Four of these join the skid legs of an 82 kg drone to the underside of its frame, 160 a year. The leg is a tube of 25 mm that leans 23.9° from vertical. Take the point where its axis meets the plate as datum, with x the way the leg leans. Four M5 screws come down through the frame on a 22 mm square centred at x −10, and reach 12 mm below the plate. For a 0.7 m/s landing assume 600 N upward at the foot, acting 120 mm to the side of the datum; a drop test will confirm it. The parts see spray, soot and brief heat.

The part turns a flat bolted face into a leaning round seat, so it is a block of 6061-T6, profiled from the side and bored on an angle plate.

The landing gives 600 × 0.12 = 72 N·m. Shared by two screws across 22 mm, that is 1.6 kN each, which is modest for M5. The threads are 14 mm deep, so all 12 mm of screw engages.

The block is 35 mm wide, which leaves 4.8 mm of wall beside the bore. It runs 60 mm down the leg. The bore is 25.3 mm, for glue and for the tube's tolerance, and takes 35 mm of leg. It stops 25 mm short of the plate along the axis, which keeps metal round the screw threads. A 5.5 mm cross hole 45 mm down takes a bolt through block and tube, so the leg stays on if the glue fails.

The back is cut away below the screws.

The model, in FreeCAD:

```python
"""Leg socket."""

from math import atan2, cos, degrees, hypot, radians, sin, tan

import FreeCAD as App
import Part
from FreeCAD import Vector

SIDES = (-1, 1)
Y = Vector(0, 1, 0)
Z = Vector(0, 0, 1)
PITCH = {3: 0.5, 4: 0.7, 5: 0.8, 6: 1.0, 8: 1.25}
CLEAR = {3: 3.4, 4: 4.5, 5: 5.5, 6: 6.6}


def corners(x, y, x0=0, y0=0):
    return [(x0 + i * x, y0 + j * y) for i in SIDES for j in SIDES]


ARM_Z, PLATE_GAP, PLATE_T = 600, 62, 3
LOW_TOP = ARM_Z - PLATE_GAP / 2
LOW_UNDER = LOW_TOP - PLATE_T
SKID_D = 25
SKID_Y = 260
SKID_Z = 20
SKID_LEAN = 9.5
LEG_RAKE = 22
LEG_TOP_X = 220
SKID_RISE = (LOW_UNDER - SKID_Z) / cos(radians(SKID_LEAN))
SKID_CORNER = LEG_TOP_X + SKID_RISE * tan(radians(LEG_RAKE))
LEG_TOP_Y = SKID_Y - SKID_RISE * sin(radians(SKID_LEAN))
LEG_RUN = (SKID_CORNER - LEG_TOP_X, SKID_Y - LEG_TOP_Y)
LEG_SPLAY = degrees(atan2(hypot(*LEG_RUN), LOW_UNDER - SKID_Z))
LEG_WAY = Vector(sin(radians(LEG_SPLAY)), 0, -cos(radians(LEG_SPLAY)))
SOCKET_W, SOCKET_L, SOCKET_FLOOR, SOCKET_BOLT, SOCKET_TAP = 35, 60, 25, 45, 14
SOCKET_BORE, SOCKET_LEAD_IN = SKID_D + 0.3, 1  # room for the glue and for the tolerance of the tube
LEG_BLOCK_AT = -10
LEG_SCREWS = corners(11, 11, LEG_BLOCK_AT)


def rod(at, along, d, length):
    return Part.makeCylinder(d / 2, length, at, along)


def lead_in(mouth, inward, d, size):
    return Part.makeCone(d / 2 + size, d / 2, size, mouth, inward)


def drilled_depth(size, depth):
    return depth + 2.5 * PITCH[size]


def tapped(shape, at, along, size, depth):
    """A blind metric thread with its core hole."""
    shape = shape.cut(rod(at, along, size, depth))
    return shape.cut(rod(at, along, size - PITCH[size], drilled_depth(size, depth)))


half, back = SOCKET_W / 2, LEG_BLOCK_AT - SOCKET_W / 2
mouth, across = LEG_WAY * SOCKET_L, Vector(-LEG_WAY.z, 0, LEG_WAY.x) * half

profile = [
    Vector(back, 0, 0),
    Vector(half / -LEG_WAY.z, 0, 0),
    mouth + across,
    mouth - across,
    Vector(back, 0, -21),
]
outline = Part.makePolygon([p - Y * half for p in profile + profile[:1]])
socket = Part.Face(outline).extrude(Y * SOCKET_W)
lower_back = [e for e in socket.Edges if e.CenterOfMass.distanceToPoint(Vector(back, 0, -21)) < 1e-3]
socket = socket.makeFillet(10, lower_back)

socket = socket.cut(rod(mouth, LEG_WAY * -1, SOCKET_BORE, SOCKET_L - SOCKET_FLOOR))
socket = socket.cut(lead_in(mouth, LEG_WAY * -1, SOCKET_BORE, SOCKET_LEAD_IN))
socket = socket.cut(rod(LEG_WAY * SOCKET_BOLT - Y * half, Y, CLEAR[5], SOCKET_W))
for x, y in LEG_SCREWS:
    socket = tapped(socket, Vector(x, y, 0), Z * -1, 5, SOCKET_TAP)

result = socket
Part.show(result)
```
